A pool-cleaning robot rolls on undriven wheels at up to 16 m/min over tiles and soft vinyl liner, in chlorinated water with sand in it. The wheel turns on a fixed acetal axle, 8.2 mm across, whose centre is 22.5 mm above the pool floor; the holder's legs stand 17.8 mm apart at the axle and 17.2 mm apart at the plate that closes the space 27.5 mm above it. Set down full of water on the pool's edge, the robot can put 70 N on one wheel. Production takes 120,000 a year.

The axle's height fixes the diameter at 45 mm. At 16 m/min that is 113 rpm, slow enough for a plain bore in water, so the wheel is one PP moulding without a bearing. 70 N spread over a hub 17 mm long and 8.2 mm across would be 0.5 MPa, but the bore is narrowest in the middle and bears there first. On the middle 2 mm alone it is 4.3 MPa, still far below the 30 MPa or so at which PP yields.

The bore is 8.6 mm in the middle and opens slightly toward both ends, which gives it draft and 0.2 mm of play a side, room for fine sand to wash out. The hub leaves 0.8 mm between the legs and stands 1 mm proud of the tread on each side, so the tread can't rub on them.

The tread is 15 mm wide to go easily on liner, and its edges lie 0.3 mm below the crown. A solid rim would sink and cool slowly, so it is cored from one side into a channel with walls of about 2 mm. Five spokes, 3 mm thick, join it to the hub.

The model, in CadQuery:

```python
"""Wheel, centred on the origin, with the axle's line along z; in use that line is level, 22.5 mm above the pool floor."""

from math import radians, tan
import cadquery as cq

FINE_DRAFT = 0.6  # ribs, bosses and bores
PLAY = 0.2  # a side, in moulded running fits
WHEEL_D, WHEEL_W, WHEEL_RING_R, SPOKES = 45, 15, 16, 5
AXLE_D = 8.2
FORK_GAP = 17.8


def slope(angle):
    return tan(radians(angle))


r, half, web, hub_r = WHEEL_D / 2, WHEEL_W / 2, 2.2, AXLE_D / 2 + PLAY + 2.4
hub_half = FORK_GAP / 2 - 2 * PLAY
bore_r = AXLE_D / 2 + PLAY
draft = hub_half * slope(FINE_DRAFT)

# tread and inner ring, cored from the -z side
tread = (
    cq.Workplane("XZ")
    .polyline([
        (WHEEL_RING_R + 0.2, half), (r - 0.3, half), (r, 0), (r - 0.3, -half), (r - 2.4, -half), (r - 2.6, half - web), (WHEEL_RING_R + 2, half - web),
        (WHEEL_RING_R + 1.8, -half + 2), (WHEEL_RING_R + 0.2, -half + 2), (WHEEL_RING_R, 0),
    ])
    .close()
    .revolve(360, (0, 0, 0), (0, 1, 0))
)
tread = tread.faces(">Z").edges(cq.selectors.RadiusNthSelector(-1)).fillet(2)
tread = tread.faces("<Z").edges(cq.selectors.RadiusNthSelector(-1)).fillet(0.8)

# hub, thickest at mid-width, with a bore that widens toward both ends
hub = (
    cq.Workplane("XZ")
    .polyline([
        (bore_r, 0), (bore_r + draft, -hub_half), (hub_r, -hub_half),
        (hub_r + draft, 0), (hub_r, hub_half), (bore_r + draft, hub_half),
    ])
    .close()
    .revolve(360, (0, 0, 0), (0, 1, 0))
)

spokes = (
    cq.Workplane("XY")
    .polarArray((hub_r + WHEEL_RING_R) / 2, 54, 360, SPOKES)
    .rect(WHEEL_RING_R - hub_r + 2, 3)
    .extrude(2.5, both=True)
)

result = tread.union(spokes).union(hub)
```
